Design the seat between an upright steel tube of 40 mm diameter and the flat back of a 1.5 kg electronics case on a field robot. The case has two M6 threads, 14 mm deep, side by side and 66 mm apart, centred on the tube. Its screws are put in from the tube's side, and an Allen key must reach them. The seat carries the case alone, under shaking of up to 5 g and in all weathers. Two a year.

The load is small, 74 N at most, so access and welding settle the shape. A flat plate of 90 x 40 x 5 mm in S235 stands upright against the tube and is welded to it along its height.

Its two 6.6 mm holes are 66 mm apart. An M6 socket head is 10 mm across, so it starts 28 mm from the centre, 8 mm clear of the tube's side, and a key passes straight in. From each hole's centre 12 mm of plate remain to the end. With 5 mm of plate an M6 x 16 screw reaches 11 mm into the 14 mm thread, so it can't bottom. The corners are rounded by 6 mm, which helps the paint to hold. Laser cutting makes outline and holes in one go, and nothing needs bending.

CAD program (CadQuery, mm):

```python
"""Pole plate."""

import cadquery as cq

CLEAR = {3: 3.4, 4: 4.5, 5: 5.5, 6: 6.6, 8: 9, 10: 11, 12: 13.5, 14: 15.5, 16: 17.5}
POLE_PLATE = (90, 40, 5)
POLE_HOLES = 66


def both(size):
    return -size / 2, size / 2


def plate(size, r=6):
    return cq.Workplane("XY").box(*size).edges("|Z").fillet(r)


seat = (
    plate(POLE_PLATE)
    .faces(">Z")
    .workplane(origin=(0, 0, 0))
    .pushPoints([(x, 0) for x in both(POLE_HOLES)])
    .hole(CLEAR[6])
)

result = seat
```
